This pin does two jobs in a rope grab: it clamps a 12 mm high steel anvil to a 3.5 mm aluminium back plate, and it is the post that the hook of the swinging front plate closes on. Anvil and plate have 8 mm holes, and the anvil's is countersunk at 90 degrees to 11.5 mm at the top. The hook is 6.6 mm thick with a seat 9.2 mm wide, and it arrives sideways with its underside 0.4 mm above the anvil, give or take a few tenths of rocking. A fall pulls the hook against the pin with 6.6 kN, and the plates must not spread apart. Quantity: 10,000 a year, for outdoor use.

The hook's pull acts 3.7 mm above the anvil, so the exposed neck bends with 6.6 x 3.7 = 24.4 Nm. At 9 mm diameter that is 341 MPa, under the 400 MPa proof stress of drawn stainless 304 bar; at 8 mm it would be 486 MPa.

Below the neck, an 11 mm collar with a conical underside sits flush in the anvil's countersink. It clamps the anvil without standing in the hook's way. From there the pin runs at 8 mm through anvil and plate, and its tail is riveted into an 11 mm head behind the plate.

Above the neck a 13 mm head, 2 mm thick, keeps the plates from spreading. It leaves 0.2 mm over the hook, which a rocking plate could miss, so its underside has a 1 mm bevel as a lead-in. The whole pin is a plain turning.

The model, in CadQuery:

```python
"""Latch pin."""

import cadquery as cq

RIVET_H, BACK_T, FRONT_T = 1.2, 3.5, 4.5
ROOM = 14.5  # between the plates, for EN 1891 rope of up to 13 mm
PLAY = 0.2
BACK_Z, FACE_Z = RIVET_H, RIVET_H + BACK_T
FRONT_Z = FACE_Z + ROOM
HEAD_Z = FRONT_Z + FRONT_T + PLAY
ANVIL_BORE = 8
HEAD_D = 13
HEAD_T = 2
NECK_D, LEAD_IN = 9, 1  # latch pin under its head, whose bevel leads the front plate in
COLLAR_D, COLLAR_SINK_D = 11, 11.5  # its collar is countersunk flush in the anvil, under the hook
MAIN_RIVET = (8, 11)
RIVET_PLAY, RIVET_BEVEL = 0.1, 0.4  # what a tail is under its hole until it is set; edge of the set head
ANVIL_T = 12
ANVIL_TOP, COLLAR_CONE, COLLAR_RIM = FACE_Z + ANVIL_T, (COLLAR_D - ANVIL_BORE) / 2, (COLLAR_SINK_D - COLLAR_D) / 2
LATCH_PIN = (MAIN_RIVET, [(COLLAR_D, ANVIL_TOP - COLLAR_RIM), (NECK_D, ANVIL_TOP), (HEAD_D, HEAD_Z)], HEAD_Z + HEAD_T, 0.8, COLLAR_CONE)


def tail_length(rivet, shoulder_z):
    """How far the unset tail stands out of the plate: the metal that swells it tight in its hole and forms the head."""
    hole, head = rivet
    tail = hole - RIVET_PLAY
    return round((head ** 2 * RIVET_H - 2 * head * RIVET_BEVEL ** 2 + (hole ** 2 - tail ** 2) * (shoulder_z - BACK_Z)) / tail ** 2, 2)


def pin(rivet, steps, top, bevel, cone, riveted):
    """A stepped pin whose tail is riveted behind the back plate."""
    if riveted:
        r, head_r = rivet[0] / 2, rivet[1] / 2
        points = [(0, 0), (head_r - RIVET_BEVEL, 0), (head_r, RIVET_BEVEL), (head_r, BACK_Z), (r, BACK_Z)]
    else:
        r, tip = (rivet[0] - RIVET_PLAY) / 2, BACK_Z - tail_length(rivet, steps[0][1])
        points = [(0, tip), (r, tip)]
    for d, z in steps:
        above = [(d / 2 - LEAD_IN, z), (d / 2, z + LEAD_IN)] if 2 * r == NECK_D else [(d / 2, z)]
        points += [(r, z - cone), *above]
        r, cone = d / 2, 0
    points += [(r, top - bevel), (r - bevel, top), (0, top)]
    return cq.Workplane("XZ").polyline(points).close().revolve(360, (0, 0, 0), (0, 1, 0))


riveted = True

result = pin(*LATCH_PIN, riveted)
```
